- It joins two finger forks of a robotic hand back to back, with their joint axes at right angles: along x below the plate, along y above.
- Each fork stands on a face 22.6 mm along its own axis and 18 across. No finger may be wider than 25.
- Each fork has four M1.6 × 4 screws on a 15 mm square, with 1.4 mm under their heads, and two 2 mm dowels standing out 0.8. These are at x 3, y ±7 below and y 3, x ±7 above.
- A cable comes out of each fork, through a slot 7.4 × 2.4: centred at x -8.8 below and y -8.8 above. Both plug into a small board, 9.8 square with its corners rounded to 1.6, and 0.8 thick, with a socket on each side; the plate houses it.
- Keep the two axes as close as the screws allow.
- Either joint can stall at 2 N m.
- 200 a year.

Thickness sets how close the axes come, and the screws set the thickness. Each reaches 4 - 1.4 = 2.6 mm into the plate. Both forks use the same four through threads, one from each side, so 5.2 mm is taken and I make the plate 6 thick.

At stall a single screw may take 2 N m / 15 mm, or 133 N. Threads that short want a strong alloy, so the plate is milled from 7075.

Each half follows the fork it carries: 22.6 long one way and 21 the other, turned by 90 degrees. A shallow groove separates them. The dowel holes go right through at 2.03, a slide fit.

The board drops into a pocket from above and rests on a ledge 0.7 wide. It is glued there: the pocket is open toward the upper cable, and pressing on the lower plug would lift a loose board. A second pocket opens from below. Each reaches out to 9.4 mm on the side where its cable arrives, so both plugs can be pressed on before the forks cover them.

The part in build123d (millimetres):

```python
"""Cross plate. Between two yokes that stand back to back, their axes crossed: along x below it, along y above."""

from build123d import *

LINK = 38.8  # bending axis to bending axis
CROSS = 31  # second to third axis of thumb and little finger
THREAD = {1.6: (0.35, 1.8, 3.3, 1.6), 2: (0.4, 2.4, 4.2, 2), 3: (0.5, 3.4, 6, 3), 4: (0.7, 4.5, 7.8, 2.2), 6: (1, 6.6, 11, 4.2)}  # M4 button head, M6 low head (DIN 7984)
SMALL = 1.6  # the screw of the fingers
WIDTH = 22.6
BASE = 26.3
BOLTS = 15
LOCATORS = [(7, 3), (-7, 3)]
LOCATOR = (2, 3)
DOWEL_PLAY = 0.03
BOARD_THIN, BOARD_PLAY = 0.8, 0.05  # of the small boards
YOKE = LINK - BASE
CROSS_T, CROSS_NARROW, CROSS_GROOVE = CROSS - 2 * YOKE, 21, (0.6, 0.5)
CROSS_BOARD = 9.8
CROSS_LEDGE = 0.7
CROSS_REACH = -9.4
CROSS_R = 1.6
DOWN = (Align.CENTER, Align.CENTER, Align.MAX)
CORNERS = [(a * BOLTS / 2, b * BOLTS / 2) for a in (1, -1) for b in (1, -1)]


def seat(at, out):
    """The place of a hole or a screw: its z points out of the work."""
    return Location(Plane(at, z_dir=out))


def level(z):
    return Plane.XY.offset(z)


def patch(x, y, radius=0, mode=Mode.ADD):
    with Locations((sum(x) / 2, sum(y) / 2)):
        size = abs(x[1] - x[0]), abs(y[1] - y[0])
        RectangleRounded(*size, radius, mode=mode) if radius else Rectangle(*size, mode=mode)


def bore(d, depth):
    Cylinder(d / 2, depth, align=DOWN, mode=Mode.SUBTRACT)


def tapped(m, depth, blind=True):
    bore(m, depth)
    if blind:
        bore(m - THREAD[m][0], depth + 3 * THREAD[m][0])


def frame(at, x, z):
    return Location(Plane(at, x_dir=x, z_dir=z))


def yoke_dowels(place):
    """Where the dowels enter the piece that a yoke at this place stands on."""
    return [place * seat((-YOKE, y, z), (1, 0, 0)) for y, z in LOCATORS]


def dowel_holes(places, depth, tight=False):
    with Locations(*places):
        bore(LOCATOR[0] + DOWEL_PLAY * (not tight), depth)


CROSS_YOKES = frame((0, 0, -CROSS / 2), (0, 0, -1), (1, 0, 0)), frame((0, 0, CROSS / 2), (0, 0, 1), (0, 1, 0))

half, (wide, deep), room, under = CROSS_T / 2, CROSS_GROOVE, CROSS_BOARD / 2 + 2 * BOARD_PLAY, CROSS_BOARD / 2 - CROSS_LEDGE
with BuildPart() as plate:
    for way, size in ((-1, (WIDTH, CROSS_NARROW)), (1, (CROSS_NARROW, WIDTH))):
        with BuildSketch(level(way * wide / 2)):
            RectangleRounded(*size, 1)
        extrude(amount=way * (half - wide / 2))
    with BuildSketch():
        RectangleRounded(CROSS_NARROW - 2 * deep, CROSS_NARROW - 2 * deep, 1)
    extrude(amount=wide / 2, both=True)
    with Locations(*[(x, y, half) for x, y in CORNERS]):
        tapped(SMALL, CROSS_T, blind=False)
    with BuildSketch(level(-BOARD_THIN / 2)):  # the board drops into the upper pocket, and each pocket reaches to its yoke's tunnel
        patch((-room, room), (CROSS_REACH, room), CROSS_R)
    extrude(amount=CROSS_T, mode=Mode.SUBTRACT)
    with BuildSketch(level(-BOARD_THIN / 2)):
        patch((CROSS_REACH, under), (-under, under), CROSS_R)
    extrude(amount=-CROSS_T, mode=Mode.SUBTRACT)
    dowel_holes([p for place in CROSS_YOKES for p in yoke_dowels(place)], CROSS_T)

result = plate.part
```
